Design the disc that turns a robot arm's base: it clamps a large bearing's inner race from below and takes the drive from a servo. About the turning axis, the race has a 75 mm bore, is 80 mm outside and 10 mm high; a fixed ring of 89 mm bore lies round the disc at its own level; the servo's horn lies below and is joined by four M3 screws on a 14 mm circle round an 8 mm centre. Four M3 screws come down through the race's bore from a like disc above, are tightened from above only, and have to centre the race. It carries up to 9 N m of tipping when the arm is knocked, and 1.08 N m of torque, indoors, 1,500 a year.

The screws do the centring, so their circle comes first: at 35.9 mm radius an M3 screw reaches 37.4 mm, 0.1 mm short of the race's bore. Nobody can hold nuts underneath, so the screws go into clinch nuts pressed into the disc. Their 4.2 mm seats must be true to size, so they are drilled and reamed in a jig after laser cutting.

The disc is flat 5052-H32, 2 mm thick and soft enough for clinching. At 82 mm across it covers the whole race, leaves 3 mm of metal outside the nut seats, and runs 3.5 mm clear of the fixed ring. The horn's screw holes are 3.2 mm. The nut seats lie at 45° to them.

CAD program (OpenSCAD, mm):

```openscad
// Drive disc.

$fn = 192;

SHEET = 2;
M3_HOLE = 3.2;
// the pattern of a 25-tooth disc horn
HORN_PCD = 14;
HORN_HOLE = 8;
DISC_D = 82;
SLEW_BORE = 75;
DISC_SCREW_R = SLEW_BORE / 2 - 1.6;  // the M3 screws centre the inner race
CLINCH_HOLE = 4.2;

// Like holes, evenly spaced on a circle of radius r.
module circle_of(r, count, d, start = 0) {
    for (k = [0 : count - 1])
        rotate(start + k * 360 / count)
            translate([r, 0])
                circle(d = d);
}

// The horn's pattern.
module horn_holes(middle = HORN_HOLE) {
    circle(d = middle);
    circle_of(HORN_PCD / 2, 4, M3_HOLE);
}

linear_extrude(height = SHEET)
    difference() {
        circle(d = DISC_D);
        circle_of(DISC_SCREW_R, 4, CLINCH_HOLE, start = 45);
        horn_holes();
    }
```
